- One of a pair of flat levers that pull a robot finger's links. 1,800 a year.
- Driven by a steel hub with a 6 mm hexagon; this lever passes on 0.75 N m at the drive's peak, as a pull of 113 N at its pin.
- A riveted pin, 1.6 mm, joins the pair 11.8 mm from the hub's axis.
- Sideways there is 1.65 mm between the worm wheel's hub and a fixed lug, whose inner face runs on down to where the pin ends its travel. Nothing may stand out toward the lug.
- A fixed roof lies 8.4 mm above the axis. It begins 0.8 mm behind the axis and runs back from there.
- Below the axis a gear wall reaches up to 8.35 mm from it. Its front edge is 2.95 mm in front of the axis.
- The lever swings 130 degrees. At the end its pin points down and forward, 57 degrees below the horizontal, past that edge.
- Runs in grease, indoors.

With 1.65 mm between wheel and lug, the lever has to be thin and strong. I cut it by laser from hard 301 strip, 1.5 mm thick, with 950 MPa yield. The hexagon is broached to 6.03 mm and bonded on the hub, so the adhesive takes up the play.

Round the hub it is a disc of 8.1 mm radius, which runs under the roof with 0.3 mm of air and over the gear wall with 0.25 mm. Only a narrow arm goes further. At its neck it is 3.4 mm wide, and at the end of travel it passes the wall's front edge by about 0.4 mm.

The neck carries it easily: 0.75 N m at 11.8 mm is 64 N across the arm, which bends its root with 64 × 3.7 = 237 N mm, about 82 MPa. The rest of the pull, 93 N along the arm, adds 18 MPa.

The rivet hole is countersunk on the outer face, because a standing head would scrape the lug 0.1 mm away.

The model, in FreeCAD:

```python
"""Crank, lying flat: the hub's axis is Z, the arm points along X and the outer face is up."""

import FreeCAD as App
import Part
from FreeCAD import Vector
from math import acos, cos, degrees, radians, sin, sqrt


def spot(centre, radius, angle):
    return Vector(centre[0] + radius * cos(radians(angle)), centre[1] + radius * sin(radians(angle)), 0)


ORIGIN = (0, 0)
CRANK_ARM = 11.8
CRANK_DISC = 8.1
CRANK_END = 2.1
CRANK_NECK = 1.5
LINK_SHEET = 1.5
RIVET = 1.6
RIVET_HEAD = 2.3
RUNNING = 0.03
HEX = 6
UP = Vector(0, 0, 1)


def hexagon(across_flats):
    corners = [spot(ORIGIN, across_flats / sqrt(3), 60 * k) for k in range(6)]
    return Part.Face(Part.makePolygon(corners + corners[:1]))


def crank_blank(thickness):
    """A disc with a narrow arm, which passes in front of the gear wall."""
    neck = (CRANK_DISC - 1, 0)
    end = (CRANK_ARM, 0)
    # direction from the wheel centres to where the arm's straight sides touch them
    normal = degrees(acos((CRANK_NECK - CRANK_END) / (end[0] - neck[0])))
    a = spot(neck, CRANK_NECK, -normal)
    b = spot(end, CRANK_END, -normal)
    c = spot(end, CRANK_END, normal)
    d = spot(neck, CRANK_NECK, normal)
    arm = Part.Wire([
        Part.LineSegment(a, b).toShape(),
        Part.Arc(b, spot(end, CRANK_END, 0), c).toShape(),
        Part.LineSegment(c, d).toShape(),
        Part.LineSegment(d, a).toShape(),
    ])
    blank = Part.makeCylinder(CRANK_DISC, thickness)
    blank = blank.fuse(Part.Face(arm).extrude(UP * thickness)).removeSplitter()
    # the two upright edges where the arm leaves the disc
    corners = [
        e for e in blank.Edges
        if abs(e.CenterOfMass.z - thickness / 2) < 0.001 and neck[0] < e.CenterOfMass.x < CRANK_DISC
    ]
    return blank.makeFillet(0.8, corners)


thickness = LINK_SHEET
socket = hexagon(HEX + RUNNING)

plate = crank_blank(thickness)  # hard-rolled strip, 950 MPa yield

# rivet hole, countersunk at 90 degrees from the outer face
sink = (RIVET_HEAD - RIVET) / 2
plate = plate.cut(Part.makeCylinder(RIVET / 2, thickness + 2, Vector(CRANK_ARM, 0, -1)))
plate = plate.cut(Part.makeCone(RIVET / 2, RIVET_HEAD / 2, sink, Vector(CRANK_ARM, 0, thickness - sink)))

plate = plate.cut(socket.extrude(UP * thickness))

result = plate
Part.show(result)
```
